A turning load platform stands on a slewing ring above a narrow steel hull. One piece has to carry the ring across the hull.

- Datum: the ring's axis.
- Hull walls 193 mm to each side. Along each runs a ledge 30 mm wide, with M10 threads 15 mm deep at 176 mm across and 120 and 165 mm along, both ways.
- Ring: 350 mm outside, twelve M12 bolts on 324 mm, the first 15° off the cross axis. They reach 13 mm below the ring. The ring must be centred without relying on its bolts.
- A sheet cover lies 2 mm above the piece, so nothing but the ring may stand up.
- Load 12.8 kN downward.
- It is lowered in from above, and must come out again.
- Outdoor machine; 150 a year.

The piece is a 380 mm square plate of 15 mm S355, laser-cut and then milled. It has 3 mm of room at each wall, so it drops in.

Between the ledges it spans 326 mm. A quarter of the load at mid-span gives 3.2 × 326 / 4 = 261 N m on a strip 50 mm wide and 13 mm thick, or 185 MPa, without the ring's own stiffness. A 10 mm plate would pass 355 MPa.

A milled recess, 350.1 mm across and 2 mm deep, centres the ring. The 13 mm left under it is tapped M12 throughout. Eight counterbores, 10 mm deep, sink the M10 heads flush under the cover, and 20 mm screws then fill the ledges' threads. The 280 mm hole in the middle saves 7 kg.

The model, in CadQuery:

```python
"""Bridge."""

import math
import cadquery as cq

SIDES = (1, -1)  # right, left
CLEAR = {3: 3.4, 4: 4.5, 5: 5.5, 6: 6.6, 8: 9, 10: 11, 12: 13.5, 16: 17.5, 24: 26}
BRIDGE_W, BRIDGE_T, BRIDGE_HOLE, REGISTER = 380, 15, 280, 2
BRIDGE_SCREWS = [(s * 176, y) for s in SIDES for y in (-165, -120, 120, 165)]
COUNTERBORE = (18, 10)
RING_OD = 350
RING_OUTER_PCD = 324
RING_BOLTS = 12
REGISTER_D = RING_OD + 0.1


def polar(r, angle):
    return r * math.cos(math.radians(angle)), r * math.sin(math.radians(angle))


def circle_of(pcd, count, start=0):
    return [polar(pcd / 2, start + 360 * k / count) for k in range(count)]


OUTER_HOLES = circle_of(RING_OUTER_PCD, RING_BOLTS, 15)

bridge = (
    cq.Workplane("XY")
    .box(BRIDGE_W, BRIDGE_W, BRIDGE_T, centered=(True, True, False))
    .edges("|Z")
    .fillet(6)
    .faces(">Z")
    .workplane(origin=(0, 0, 0))
    .cboreHole(BRIDGE_HOLE, REGISTER_D, REGISTER)
    .pushPoints(OUTER_HOLES)
    .hole(12)
    .pushPoints(BRIDGE_SCREWS)
    .cboreHole(CLEAR[10], *COUNTERBORE)
)

result = bridge
```
